- Anchors a tail fin of a small toy aircraft from below, so that the fin cannot be pulled out of its foam tailplane.
- Datum: underside of the tailplane, z up.
- The fin is ABS. Its hollow keel comes down through the foam and ends at z 1.1. The keel is 11 x 5.8 mm outside. Inside, its mouth is 9.2 x 4.0 mm and narrows slightly upward. It is open for at least 4 mm.
- Nothing may stand below the tailplane, because the aircraft is packed lying on it. The foam can be recessed to suit.
- Load: a child lifts the 58 g aircraft by one fin.
- Two per aircraft, 200,000 a year. Tools without side actions.

The joint is to a keel of ABS, so the plate is ABS too and solvent cement can weld the two. A plug 3.5 mm long enters the keel with about 0.03 mm a side, close enough for thin cement, and its tip is tapered to find the mouth.

The flange does the holding. It is 1.1 mm thick, to fill the space under the keel and lie flush, and 19 x 13 mm in outline. It reaches 3 mm ahead of the keel, 5 mm behind it and 3.6 mm to each side over its rear part, which spreads the pull over the foam.

It is injection moulded, parted at the outer face. A core from below hollows the plug to walls of about 0.9 mm, so there is no thick lump to sink.

The part in CadQuery (millimetres):

```python
"""Fin plate. Lies flush under the tailplane; its plug is cemented into the keel, so that the foam is shut in between plate and fin.

z = 0 is the tailplane's underside and y = 0 the fin's middle; x points forward, from an origin on the aircraft 63 mm ahead of the plate.
"""

import math
import cadquery as cq

DRAFT = 1  # degrees
WALL = 1.1  # of the aircraft's mouldings
FIN_ROOT = (-77, -44)
FIN_ROOT_T = 5.8
FIN_WALL = 0.95
KEEL_FRONT = -66
KEEL_PLUG = 3.5
FIN_PLATE = [(-63, 2.5), (-70, 6.5), (-82, 6.5)]


def both(half):
    """The whole closed outline of a half that lies at y > 0."""
    return half + [(x, -y) for x, y in half[::-1]] + half[:1]


def keel_room(z, grow):
    """The room in the keel at height z, its sides moved outward by grow; only the rear corners are round."""
    rear, front = FIN_ROOT[0] + FIN_WALL, KEEL_FRONT - FIN_WALL
    half, r = FIN_ROOT_T / 2 - FIN_WALL, 0.9 - 0.6 * FIN_WALL
    return (
        cq.Sketch()
        .rect(front - rear + 2 * grow, 2 * (half + grow))
        .vertices("<X")
        .fillet(max(r + grow, 0.2))
        .reset()
        .moved(cq.Location(cq.Vector((rear + front) / 2, 0, z)))
    )


top = WALL + KEEL_PLUG

outline = (
    cq.Sketch()
    .polygon(both(FIN_PLATE))
    .vertices(">Y or <Y")
    .fillet(2)
    .reset()
    .vertices(">X")
    .fillet(1)
    .reset()
)
plate = cq.Workplane("XY").placeSketch(outline).extrude(WALL, taper=DRAFT)

plug = (
    cq.Workplane("XY")
    .placeSketch(keel_room(WALL, 0.02), keel_room(top - 0.4, -0.02), keel_room(top, -0.3))
    .loft(ruled=True)
)

depth = top - FIN_WALL
grow = 0.05 - FIN_WALL
pocket = (
    cq.Workplane("XY")
    .placeSketch(keel_room(0, grow), keel_room(depth, grow - depth * math.tan(math.radians(DRAFT))))
    .loft(ruled=True)
)

result = plate.union(plug).cut(pocket)
```
